This upright wall carries two sliding trays and a lift in a pipetting unit. Datum: x from the instrument's left face, z from the bench (mm).

- Fits a folded shell, x 16 to 412, z 168 to 480; shell screws enter its side edges at z 210, 330, 455; those of a separate top panel enter its top edge at x 60, 385.
- In front, at z 186 and 236: rails, M3 every 50 from x 75 to 375; idler posts, x 401.7; 5 mm stop pins, x 54.8, 10.5 higher.
- Behind: their 35 mm motors, x 35.7, shiftable by 1.5 for belt tension.
- Lift rail x 336, M3 every 50 from z 265.5.
- A 24 x 10 arm passes through at x 304, underside z 273 to 454, and must stop there.
- Behind: motor mount (M4 from the front; 296 and 312, 255), hood (M3; 277, 340; 331, 390), board (M3; 115 and 225, 285 and 355), cord post (M6 from the front; 60, 280).
- M16 socket (385, 365); locating pin (280, 168), 6 mm, its tip at z 171.5.
- Loads: 80 N, 75 in front, borne by the lift's screw, 22 behind; 150 N from the cord, 47 behind.
- 150 a year.

Everything that must line up sits on one plate, so one drilling jig sets rails, pins and motors together. The plate is 6 mm 6061, cut by laser and anodised. It has room for 6 mm of M3 thread, and leaves 1.5 mm each side of the M3 holes drilled 11 mm into its side edges.

The 80 N acts 75 mm in front and the lift's screw bears it 22 mm behind. Across the 6 mm plate that is a lever of 103 mm, which bends the plate with 8.2 N m; the cord, 47 mm behind, does so with 7 N m. To the right of the arm's slot the plate is 93 mm wide, less the socket's hole and a rail screw's at the same height; the 74 mm left there would bear the 8.2 N m alone at 19 MPa, against 240 for 6061-T6. The plate is screwed to the shell along both sides only; the top panel just rides on it. The cord's post stands 44 mm from the left side, which takes most of its 7 N m; over the 245 mm between that side's end screws, all of it would come to 29 N a screw.

The arm's slot is 30 mm wide, for 3 mm of room each side, and 191 mm long: 181 of travel plus the arm's 10. Its ends are the lift's stops.

Each motor has slots 1.5 mm longer than its screws and pilot need, so it slides to tighten the belt. Seats for idler posts and stop pins are drilled undersize, then reamed to 4.97 mm after anodising, for a press fit; a drill alone cuts too wide and would leave them loose. A notch in the lower edge clears the locating pin.

CAD program (CadQuery, mm):

```python
"""Module wall."""

import cadquery as cq

SHEET, PLATE_T = 2, 6
BOX_X = (14, 414)
WALL_Y = 180
REAR_Y = WALL_Y + PLATE_T
MODULE_Z = 166
MODULE_TOP = 480
PINS = [(280, 30), (280, WALL_Y + 3)]
MODULE_EDGE_Z = (210, 330, 455)
TOP_SCREWS = (60, 385)
STAY_POST = (60, 280)
SEATS = (108, 185, 235)  # heights of the trays' seats; this wall carries the last two
STROKE = 295
BLOCK_X = 80
BLOCK_L = 45.4
RAIL_X = 225
RAIL_SCREWS = [-150 + 50 * k for k in range(7)]
IDLER_X = BLOCK_X + STROKE + BLOCK_L / 2 + 4  # its post is the outer stop
STOP_D, STOP_SEAT, STOP_UP = 5, 4.97, 10.5
STOP_X = BLOCK_X - (BLOCK_L + STOP_D) / 2
BELT_SPAN = 366
TAKE_UP = 1.5
MOTOR_X = IDLER_X - BELT_SPAN
NEMA14 = (35, 34, 26, 3, 22, 4)
AXIS_X = 290  # the row of pipette tips
CONE_Z = 336
LIFT = 181
DRAW = 18
DRIVE_Z = 80
DRIVE_T = 10
CAP_Z = DRIVE_Z + DRIVE_T + DRAW
POST_X = 14
BAR_X, BAR_Z, BAR_W, BAR_T = AXIS_X + POST_X, CONE_Z + CAP_Z + 10, 24, 10
LIFT_MOTOR_Z = 250
LIFT_RAIL_X = 336
LIFT_RAIL_Z = 365.5
LIFT_RAIL_SCREWS = [-100 + 50 * k for k in range(5)]
MOUNT_SCREWS = (-8, 8)
HOOD_SCREWS = [(BAR_X - 27, 340), (BAR_X + 27, 390)]
BOARD_HOLES = [(a, b) for a in (-55, 55) for b in (-35, 35)]
MODULE_BOARD = (170, 320)
HEAD_SOCKET = (385, 365)


def slabs(places, w, h, r):
    """A rounded rectangle through the wall's thickness at each (x, z) place."""
    return (
        cq.Workplane("XZ", origin=(0, (WALL_Y + REAR_Y) / 2, 0))
        .pushPoints(places)
        .box(w, h, PLATE_T)
        .edges("|Y")
        .fillet(r)
    )


def holes(body, places, d):
    """Drills through the wall at each (x, z) place."""
    face = cq.Workplane("XZ", origin=(0, WALL_Y, 0))
    return body.copyWorkplane(face).pushPoints(places).hole(d)


def around(centre, offsets):
    return [(centre[0] + a, centre[1] + b) for a, b in offsets]


def corners(motor, centre=(0, 0)):
    """Where a motor's screws stand."""
    half = motor[2] / 2
    return around(centre, [(a, b) for a in (-half, half) for b in (-half, half)])


def rear_wall(bottom, top, levels, edge_screws, board):
    """The plate with the seats of the trays' drives, a board's holes, and screw holes in its side edges."""
    a, b = BOX_X[0] + SHEET, BOX_X[1] - SHEET
    body = (
        cq.Workplane(origin=(a, WALL_Y, bottom))
        .box(b - a, PLATE_T, top - bottom, centered=False)
        .edges("|Y and <Z")
        .fillet(SHEET + 0.4)
    )
    for z in (SEATS[k] + 1 for k in levels):
        motor = (MOTOR_X - TAKE_UP / 2, z)
        body = holes(body, [(RAIL_X + x, z) for x in RAIL_SCREWS], 3)
        body = holes(body, [(IDLER_X, z), (STOP_X, z + STOP_UP)], STOP_SEAT)
        body = body.cut(slabs([motor], 23 + TAKE_UP, 23, 11))  # the motor slides in slots to tighten the belt
        body = body.cut(slabs(corners(NEMA14, motor), 4.4 + TAKE_UP, 4.4, 2))
    body = holes(body, around(board, BOARD_HOLES), 3)
    for x in (a, b - 11):
        body = (
            body.copyWorkplane(cq.Workplane("YZ", origin=(x, 0, 0)))
            .pushPoints([(WALL_Y + 3, z) for z in edge_screws])
            .circle(3 / 2)
            .cutBlind(11)
        )
    return body


bottom = MODULE_Z + SHEET
wall = rear_wall(bottom, MODULE_TOP, [1, 2], MODULE_EDGE_Z, MODULE_BOARD)
wall = wall.cut(slabs([(BAR_X, BAR_Z + (BAR_T - LIFT) / 2)], BAR_W + 6, LIFT + BAR_T, 2))  # its ends stop the stage
wall = wall.cut(slabs([(PINS[1][0], bottom)], 12, 10, 2))
wall = holes(wall, [(LIFT_RAIL_X, LIFT_RAIL_Z + z) for z in LIFT_RAIL_SCREWS], 3)
wall = holes(wall, [(BAR_X + x, LIFT_MOTOR_Z + 5) for x in MOUNT_SCREWS], 4.5)
wall = holes(wall, [STAY_POST], 6.6)
wall = holes(wall, HOOD_SCREWS, 3)
wall = holes(wall, [HEAD_SOCKET], 16.3)
wall = (
    wall.copyWorkplane(cq.Workplane("XY", origin=(0, 0, MODULE_TOP)))
    .pushPoints([(x, WALL_Y + 3) for x in TOP_SCREWS])
    .hole(3, 9)
)

result = wall
```
